We need the lower body of a ball screw slide, 1,000 a year. It carries the guide rails and bolts to a machine bed. Datum: centre of the underside, y along the travel, z up.

- Bed: M6 at x ±34, y ±50 and ±150; 4 mm dowels at x −34, y ±100.
- Two rails, 12 wide and 360 long, at x ±18, undersides at z 10, each with fourteen M3 screws at 25 pitch. The left needs a straight reference; the right must be free to align.
- End plates 362 apart: M5 at x ±8.5, z 6; a 4 mm dowel at x −17, z 5.
- Two upper profiles meet it at z 62, with dovetail tongues at x ±36.5, 2.0 wide at the neck, 3.2 at the foot, 2.8 deep.
- Switches: M3 square nuts, 5.5 x 1.8, along both sides at z 52.

Moving parts fill x ±32 above z 13. Overall width may reach 95. The carriage brings 400 N down. Dry, dusty air.

The section is constant over 362 mm and needed a thousand times a year, so it is extruded in 6063-T6, sawn, milled where it locates something, and anodised.

It is an open trough, so a cutter reaches both rail seats from above. The 12 mm floor is milled to 10 mm there. The left seat's inner flank, at x −12, is the reference shoulder. The right seat is 13 mm wide and leaves its rail 0.5 mm free each side.

Side walls are 2.5 mm thick, 1.8 mm at three fine V-grooves, and grow to 7 mm above z 46. That head holds the dovetail groove and a nut slot with a 3.3 mm mouth and a 6 x 3 mm chamber.

The M5 screw holes come with the extrusion as ports that open into a central trough; only the ends are tapped. The M6 threads are blind, 9 mm deep, so the bed's screws open no path for dust.

The part in FreeCAD (millimetres):

```python
"""Base."""

import FreeCAD as App
import Part
from FreeCAD import Vector
from math import radians, sqrt, tan

PITCH = {3: 0.5, 4: 0.7, 5: 0.8, 6: 1.0}
DRILL_POINT = 140
PIN_LEAD_IN = 0.3
REAM_STOCK, REAM_ROOM, PRESS = 0.2, 1, 0.02
DOWEL_D = 4
DOWEL_IN = 7
AXIS_Z = 52
BODY_L = 362
BODY_W = 80
SEAM_Z = 62
SEAM_BREAK = 0.3
EDGE_R = 0.8
FLUTE_ZS, FLUTE_DEPTH = (21, 25, 29), 0.7
T_MOUTH = 3.3
T_LIP, T_DEPTH, T_WIDTH = 1.5, 4.5, 6  # for limit switches, on DIN 562 M3 square nuts, 5.5 x 1.8
WALL, HEAD_X, HEAD_Z = 2.5, 33, 46  # side wall and its thick head
DECK_Z, HAUNCH, TROUGH_W, TROUGH_Z = 12, 5, 10, 3
VOID_X, VOID_W, VOID_H = 25.5, 7, 5
DOVETAIL_X = 36.5
DOVETAIL_NECK = 2.4
DOVETAIL_FOOT = 3.6
DOVETAIL_H = 3
LOW_PORT = (8.5, 6)  # M5 screw port
PORT_D, PORT_SLIT, PORT_THREAD, PORT_BOSS = 4.2, 2.1, 12, 4.5
BASE_DOWEL = (-17, 5)  # clocks each plate about the screw
RAIL_X, SEAT_Z, SEAT_W = 18, 10, 13
RAIL_W = 12
RAIL_PITCH = 25
RAIL_HOLES = 14
RAIL_THREAD = 5.5
DATUM_X = RAIL_W / 2 - RAIL_X
SEAT_XS = (DATUM_X - SEAT_W / 2, RAIL_X)
RAIL_YS = [(k - (RAIL_HOLES - 1) / 2) * RAIL_PITCH for k in range(RAIL_HOLES)]
RAIL_SCREWS = [(side * RAIL_X, side * y) for side in (-1, 1) for y in RAIL_YS]
MOUNT_X, MOUNT_PITCH, MOUNT_THREAD, MOUNT_CORE = 34, 100, 9, 11  # blind M6 in the underside, clear of the rails
MOUNTS = [(side * MOUNT_X, side * (k - 1.5) * MOUNT_PITCH) for side in (-1, 1) for k in range(4)]
MOUNT_PINS = [(-MOUNT_X, -MOUNT_PITCH), (-MOUNT_X, MOUNT_PITCH)]  # 4 H7, for the host's dowels
PLATE_SCREWS = [(side * LOW_PORT[0], LOW_PORT[1]) for side in (-1, 1)]
DOWEL_DEPTH = 6
X_AXIS, Z_AXIS = Vector(1, 0, 0), Vector(0, 0, 1)


def on_top(z, points, hole):
    return [hole.translated(Vector(x, y, z)) for x, y in points]


def on_bottom(z, points, hole):
    upward = hole.rotated(Vector(), X_AXIS, 180)
    return [upward.translated(Vector(x, y, z)) for x, y in points]


def on_end(y, way, points, hole):
    """Places (x, z) on a face that looks along y, the way given."""
    holes = []
    for x, z in points:
        # the hole's seam looks to the middle, where the screw ports are open
        turned = hole.rotated(Vector(), Z_AXIS, 180 if x > 0 else 0)
        holes.append(turned.rotated(Vector(), X_AXIS, -90 * way).translated(Vector(x, y, z)))
    return holes


def point_length(d):
    return d / 2 / tan(radians(DRILL_POINT / 2))


def core_depth(d, thread):
    return thread + 3 * PITCH[d]


def bored(d, depth, lead_in=0):
    hole = Part.makeCylinder(d / 2, depth, Vector(0, 0, -depth))
    if lead_in:
        hole = hole.fuse(Part.makeCone(d / 2, d / 2 + lead_in, lead_in, Vector(0, 0, -lead_in)))
    return hole


def drilled(d, depth):
    tip = point_length(d)
    return bored(d, depth).fuse(Part.makeCone(0, d / 2, tip, Vector(0, 0, -depth - tip)))


def tapped(d, thread, core=None):
    return drilled(d - PITCH[d], core or core_depth(d, thread)).fuse(bored(d, thread))


def reamed(d, depth):
    return drilled(d - REAM_STOCK, depth + REAM_ROOM).fuse(bored(d, depth, PIN_LEAD_IN))


def bar(points):
    """A bar as long as the body, from its (x, z) outline."""
    outline = [Vector(x, -BODY_L / 2, z) for x, z in points]
    return Part.Face(Part.makePolygon(outline + outline[:1])).extrude(Vector(0, BODY_L, 0))


def rounded_bar(x, z, width, height, radius):
    block = Part.makeBox(width, BODY_L, height, Vector(x, -BODY_L / 2, z))
    return block.makeFillet(radius, [e for e in block.Edges if abs(e.CenterOfMass.y) < 1e-4])


def dovetail():
    neck, foot, low = DOVETAIL_NECK / 2, DOVETAIL_FOOT / 2, SEAM_Z - DOVETAIL_H
    return [(DOVETAIL_X - neck, SEAM_Z), (DOVETAIL_X - foot, low), (DOVETAIL_X + foot, low), (DOVETAIL_X + neck, SEAM_Z)]


def screw_port(at):
    """An M5 core hole, open toward the middle of the profile."""
    x, z = at
    y, r, half = -BODY_L / 2, PORT_D / 2, PORT_SLIT / 2
    reach = sqrt(r ** 2 - half ** 2)
    top, low = Vector(x - reach, y, z + half), Vector(x - reach, y, z - half)
    arc = Part.Arc(top, Vector(x + r, y, z), low).toShape()
    slit = Part.makePolygon([low, Vector(x - PORT_BOSS, y, z - half), Vector(x - PORT_BOSS, y, z + half), top])
    return Part.Face(Part.Wire([arc] + slit.Edges)).extrude(Vector(0, BODY_L, 0))


def edges_at(shape, *points):
    """The lengthwise edges through the points (x, z)."""
    return [e for e in shape.Edges
            if any(e.CenterOfMass.distanceToPoint(Vector(x, 0, z)) < 1e-4 for x, z in points)]


def base_body():
    side, inner = BODY_W / 2, BODY_W / 2 - WALL
    half = bar([(0, 0), (side, 0), (side, SEAM_Z - SEAM_BREAK), (side - SEAM_BREAK, SEAM_Z), (HEAD_X, SEAM_Z),
                (HEAD_X, HEAD_Z), (inner, HEAD_Z - inner + HEAD_X), (inner, DECK_Z + HAUNCH), (inner - HAUNCH, DECK_Z),
                (TROUGH_W / 2, DECK_Z), (TROUGH_W / 2, TROUGH_Z), (0, TROUGH_Z)])
    half = half.makeFillet(EDGE_R, edges_at(half, (side, 0), (TROUGH_W / 2, DECK_Z), (TROUGH_W / 2, TROUGH_Z),
                                            (HEAD_X, HEAD_Z)))
    half = half.cut(rounded_bar(VOID_X - VOID_W / 2, SEAT_Z / 2 - VOID_H / 2, VOID_W, VOID_H, 1.5))
    half = half.cut(rounded_bar(side - T_DEPTH, AXIS_Z - T_WIDTH / 2, T_DEPTH - T_LIP, T_WIDTH, 0.4))
    half = half.cut(Part.makeBox(T_DEPTH / 2, BODY_L, T_MOUTH,
                                 Vector(side - T_DEPTH / 2, -BODY_L / 2, AXIS_Z - T_MOUTH / 2)))
    for z in FLUTE_ZS:
        half = half.cut(bar([(side - FLUTE_DEPTH, z), (side, z - FLUTE_DEPTH),
                             (side + FLUTE_DEPTH, z), (side, z + FLUTE_DEPTH)]))
    half = half.cut(bar(dovetail()))
    half = half.cut(screw_port(LOW_PORT))
    return half.fuse(half.mirror(Vector(), X_AXIS)).removeSplitter()


base = base_body()
for x in SEAT_XS:
    base = base.cut(Part.makeBox(SEAT_W, BODY_L, DECK_Z - SEAT_Z, Vector(x - SEAT_W / 2, -BODY_L / 2, SEAT_Z)))

holes = on_top(SEAT_Z, RAIL_SCREWS, tapped(3, RAIL_THREAD))
holes += on_bottom(0, MOUNTS, tapped(6, MOUNT_THREAD, MOUNT_CORE))
holes += on_bottom(0, MOUNT_PINS, reamed(DOWEL_D, DOWEL_DEPTH))
for way in (-1, 1):
    holes += on_end(way * BODY_L / 2, way, PLATE_SCREWS, bored(5, PORT_THREAD))
    holes += on_end(way * BODY_L / 2, way, [BASE_DOWEL], bored(DOWEL_D - PRESS, DOWEL_IN, PIN_LEAD_IN))

result = base.cut(holes).removeSplitter()
Part.show(result)
```
